Upper shell of a waterproof car servo; it bolts to the chassis. x from the body's centre, z from the foot.

- Chassis: 41 x 20.5 mm opening, mounting face z 27.3, M3 screws on 48.4 x 10.
- Gear deck, 37.74 x 17.74 mm, top z 25.68, pressed in; seam O-ring bears at z 25.
- Four 1.7 mm tapping screws at (±17.3, ±7.3), reaching z 31.7, 150 N each.
- Output, x 10: bearing 6 x 10 x 2.5 from z 36.7, 210 N; shaft O-ring 6 x 0.8 above; horn above z 41.5.
- Bush Ø4.04 at x -0.75, z 36.15 to 37.95, 90 N; pin Ø1.5 at x -9.75, up to z 37.9.
- Gears: Ø17.1 at x 10 up to z 33.55; Ø14.5 at x -0.75 up to z 36; Ø14.8 at x -9.75 up to z 29, and above it Ø10.2 up to z 32.45 and Ø5.1 up to z 36.15.
- A Ø1.5 pin circling the output at radius 6.1, up to z 35.95, must stop about 95° either side of +x, at 144 N.
- Label 10.2 x 15.5 mm.
- 100,000 yearly.

Seats, stops, screw bosses and ears in one piece, 100,000 times a year, means moulding. I take 30% glass-filled nylon for stiffness at the bearing and strength in the threads. The mould parts under the ears and is gated at one ear's tip; above that line the outer faces have 1 degree of draft, while the skirt below it and the gear room have 0.5.

The room is 37.7 x 17.7 mm, so its mouth grips the deck by 0.04. A round relief cuts back the corner bosses and clears the largest gear by at least 0.16. The corner bosses stand on the deck and carry the screws' pull straight down.

The bearing's pocket is 9.98 mm, a press fit, with the O-ring's groove above it. Each stop is a T: a 1.2 mm rib facing the pin, with a buttress that reaches 4 mm back from its face, in line with the push.

The ears are 2.6 mm thick. Their 4.5 mm holes open outward through 2.6 mm slots, too narrow for an M3 screw to slip out.

The part in CadQuery (millimetres):

```python
"""Top cover."""

import cadquery as cq

length, width, corner_r = 40, 20, 0.6
seam_z = 25
ear_z = 27.3
shoulder_z = 37.3
face_z = 38.8
ring_z = 40.2
step_z = 40.7
draft, core_draft = 1, 0.5
lead_in, edge_break, press = 0.2, 0.15, 0.02
screw_x = 17.3
screw_y = 7.3
screw_d = 1.7
screw_pilot = 1.35
screw_places = [(i * screw_x, j * screw_y) for i in (1, -1) for j in (1, -1)]
stages = [(0.3, 10, 52), (0.3, 12, 48), (0.4, 10, 35), (0.5, 10, 33)]
centres = [module * (pinion + wheel) / 2 for module, pinion, wheel in stages]
output_x = 10
centre_x = output_x - centres[3]
outer_x = centre_x - centres[2]
gland = 0.52
room_length, room_w = 37.7, 17.7  # the top cover's mouth, which takes the deck
cover_length, cover_corner_r, roof, edge_r = 40.4, 0.8, 1.3, 0.25
disc_r, tongue_w, tongue_x, tongue_r, blend_r = 9.8, 18, -13.8, 1.2, 3
arc_x, arc_r, arc_z, ring_d, step_d = -10.4, 6, 38.45, 13, 11
dimple_at, dimple_d, dimple_depth, pip_d = (2.2, 5.3), 2.5, 0.4, 1
witness_x, witness_d, mark_depth = -0.3, 2.6, 0.08  # the round mark over the centre pin's seat
label_x, label_length, label_w, label_t, label_margin = -7.2, 10.2, 15.5, 0.15, 0.3
ear_span, ear_w, ear_t, ear_r, hole_d, hole_pitch, slot_w = 53.9, 18.8, 2.6, 1.6, 4.5, (48.4, 10), 2.6
rib_t, rib_h, rib_run, slot_chamfer = 1, 1.7, 6.2, 0.4
relief_r, screw_boss_r, pilot_z = 8.78, 2, 35.5
seat_z, pin_boss_d, bush_boss_d, bearing_boss_d, shaft_hole_d = 36.25, 3.8, 6.2, 12.4, 6.3
stop_x, stop_t, stop_y, stop_z, buttress = 1.3, 1.2, 5.15, 33.8, 4  # T-shaped stops, met at 95 degrees each way, for 145 N at stall
deck_t = 1.2
deck_z = seam_z - gland
deck_top = deck_z + deck_t
outer_pin = (1.5, 9.8)
pin_slip = 0.01
bush_seat_d, bush_length, bush_proud = 4, 1.8, 0.1
upper_bush_z = seat_z - bush_proud
journal_z = 36.7
recess_d = 8.8
stop_pin_r = 6.1
bearing = (6, 10, 2.5)  # MR106 (bore, outside, width), of 218 N static rating; a stalled link on a horn's inner hole asks 210
shaft_seal_d = 7.26
shaft_seal_room = 0.95


def level(z, x=0):
    return cq.Workplane("XY", origin=(x, 0, z))


def rounded_rect(x_size, y_size, r):
    return cq.Sketch().rect(x_size, y_size).vertices().fillet(r).reset()


def cone(r0, r1, height, x, y, z):
    return cq.Workplane(obj=cq.Solid.makeCone(r0, r1, height, cq.Vector(x, y, z)))


def turned_section(points):
    """A half section (r, z), to be revolved about z."""
    return cq.Workplane("XZ").polyline(points).close()


def round_the_screws(r):
    """The outline that runs at r round the four case screws."""
    return rounded_rect(2 * (screw_x + r), 2 * (screw_y + r), r)


ceiling_z, dome_z = shoulder_z - roof, face_z - roof
pocket_top, seat_top = journal_z + bearing[2], upper_bush_z + bush_length

# Walls and skirt, drafted both ways from the ears' underside
cover = level(ear_z).placeSketch(rounded_rect(cover_length, width, cover_corner_r)).extrude(shoulder_z - ear_z, taper=draft)
skirt = level(ear_z).placeSketch(rounded_rect(length, width, cover_corner_r)).extrude(seam_z - ear_z, taper=core_draft)
cover = cover.union(skirt)

# Raised face, arc over the outer pin, rings round the shaft
raised = (
    cq.Sketch()
    .push([((tongue_x + output_x) / 2, 0)])
    .rect(output_x - tongue_x, tongue_w)
    .reset()
    .vertices()
    .fillet(tongue_r)
    .reset()
    .push([(output_x, 0)])
    .circle(disc_r)
    .reset()
    .clean()
    .vertices(cq.selectors.BoxSelector((0.01, -width, -1), (output_x - 0.01, width, 1)))
    .fillet(blend_r)
    .reset()
)
cover = cover.union(
    level(shoulder_z).placeSketch(raised).extrude(face_z - shoulder_z, taper=draft).faces(">Z").edges().fillet(edge_r)
)
for x, r, z0, z1 in (
    (arc_x, arc_r, shoulder_z, arc_z),
    (output_x, ring_d / 2, face_z, ring_z),
    (output_x, step_d / 2, ring_z, step_z),
):
    cover = cover.union(level(z0, x).circle(r).extrude(z1 - z0, taper=draft).faces(">Z").edges().fillet(edge_r))
label = rounded_rect(label_length + 2 * label_margin, label_w + 2 * label_margin, label_margin)
cover = (
    cover.cut(level(face_z, label_x).placeSketch(label).extrude(-label_t))
    .cut(cone(dimple_d / 2 - dimple_depth, dimple_d / 2, dimple_depth, *dimple_at, face_z - dimple_depth))
    .union(cone(pip_d / 2, pip_d / 4, dimple_depth * 0.75, *dimple_at, face_z - dimple_depth))
    .cut(level(face_z, witness_x).circle(witness_d / 2).extrude(-mark_depth))
)

# Ears with their open holes and ribs
mouth_x, mouth_y = ear_span / 2 - slot_chamfer, hole_pitch[1] / 2 + slot_w * 0.6
slot_mouths = cq.selectors.BoxSelector((mouth_x, -mouth_y, -1), (ear_span, mouth_y, 1)) + cq.selectors.BoxSelector(
    (-ear_span, -mouth_y, -1), (-mouth_x, mouth_y, 1)
)
ears = (
    rounded_rect(ear_span, ear_w, ear_r)
    .rarray(*hole_pitch, 2, 2)
    .circle(hole_d / 2, mode="s")
    .reset()
    .rarray(ear_span, hole_pitch[1], 2, 2)
    .rect(ear_span - hole_pitch[0], slot_w, mode="s")
    .reset()
    .clean()
    .vertices(slot_mouths)
    .chamfer(slot_chamfer)
    .reset()
)
cover = cover.union(level(ear_z).placeSketch(ears).extrude(ear_t, taper=draft))
for side in (1, -1):
    rib = (
        cq.Workplane("XZ")
        .polyline(
            [
                (side * length / 2, ear_z + ear_t),
                (side * (length / 2 + rib_run), ear_z + ear_t),
                (side * length / 2, ear_z + ear_t + rib_h),
            ]
        )
        .close()
        .extrude(rib_t / 2, both=True)
    )
    cover = cover.union(rib)

# Gear room: its mouth grips the deck, its rim covers the seam ring, and a screw boss in each corner stands on the deck
cover = cover.cut(level(seam_z).placeSketch(round_the_screws(room_w / 2 - screw_y)).extrude(deck_top - seam_z))
cover = cover.cut(
    level(deck_top).placeSketch(rounded_rect(room_length, room_w, corner_r)).extrude(ceiling_z - deck_top, taper=core_draft)
)
screw_bosses = (
    cq.Workplane("XY", origin=(screw_x, screw_y, ceiling_z))
    .moveTo(-screw_boss_r, screw_boss_r)
    .lineTo(-screw_boss_r, 0)
    .threePointArc((-screw_boss_r * 0.5**0.5, -screw_boss_r * 0.5**0.5), (0, -screw_boss_r))
    .lineTo(screw_boss_r, -screw_boss_r)
    .lineTo(screw_boss_r, screw_boss_r)
    .close()
    .extrude(deck_top - ceiling_z, taper=core_draft)
    .mirror("XZ", (0, 0, 0), union=True)
    .mirror("YZ", (0, 0, 0), union=True)
)
cover = cover.union(screw_bosses)
cover = cover.cut(level(deck_top, output_x).circle(relief_r).extrude(ceiling_z - deck_top, taper=core_draft))
tongue_room = rounded_rect(output_x - tongue_x - roof, tongue_w - 2 * (roof - 0.1), corner_r)
cover = cover.cut(
    level(ceiling_z, (tongue_x + roof + output_x) / 2).placeSketch(tongue_room).extrude(dome_z - ceiling_z, taper=draft)
)
for x, r, z in ((output_x, disc_r - roof, dome_z), (arc_x, arc_r - roof, arc_z - roof)):
    cover = cover.cut(level(ceiling_z, x).circle(r).extrude(z - ceiling_z, taper=draft))

# Seats of the centre pin's bush, the outer pin and the bearing, and the two stop ribs
for x, boss_d, seat_d in ((centre_x, bush_boss_d, bush_seat_d), (outer_x, pin_boss_d, outer_pin[0] + pin_slip)):
    cover = (
        cover.union(level(seat_z, x).circle(boss_d / 2).extrude(dome_z - seat_z))
        .cut(level(seat_z, x).circle(seat_d / 2).extrude(seat_top - seat_z))
        .cut(cone(seat_d / 2 + edge_break, seat_d / 2, edge_break, x, 0, seat_z))
    )
cover = cover.union(level(journal_z, output_x).circle(bearing_boss_d / 2).extrude(dome_z - journal_z))
rib_length = room_w / 2 + lead_in - stop_y
stop_ribs = (
    level(dome_z)
    .pushPoints([(output_x - stop_x - stop_t / 2, side * (stop_y + rib_length / 2)) for side in (1, -1)])
    .rect(stop_t, rib_length)
    .extrude(stop_z - dome_z, taper=core_draft)
)
buttresses = (
    level(dome_z)
    .pushPoints([(output_x - stop_x - buttress / 2, side * stop_pin_r) for side in (1, -1)])
    .rect(buttress, stop_t)
    .extrude(stop_z - dome_z, taper=core_draft)
)
cover = cover.union(stop_ribs.union(buttresses))
seat_r, free_r = (bearing[1] - press) / 2, recess_d / 2
pocket = [
    (0, journal_z),
    (seat_r + lead_in, journal_z),
    (seat_r, journal_z + lead_in),
    (seat_r, pocket_top),
    (free_r, pocket_top),
    (free_r, pocket_top + 0.1),
    (shaft_seal_d / 2 + lead_in, pocket_top + 0.1),
    (shaft_seal_d / 2, pocket_top + 0.1 + lead_in),
    (shaft_seal_d / 2, pocket_top + shaft_seal_room),
    (shaft_hole_d / 2, pocket_top + shaft_seal_room),
    (shaft_hole_d / 2, step_z),
    (0, step_z),
]
cover = cover.cut(turned_section(pocket).revolve(360, (0, 0, 0), (0, 1, 0)).translate((output_x, 0, 0)))
for x, y in screw_places:
    cover = cover.cut(
        cone(screw_pilot / 2 + 0.04, screw_pilot / 2 - 0.06, pilot_z - deck_top, x, y, deck_top)
    ).cut(cone(screw_d / 2, screw_pilot / 2, 2 * lead_in, x, y, deck_top))

result = cover
```
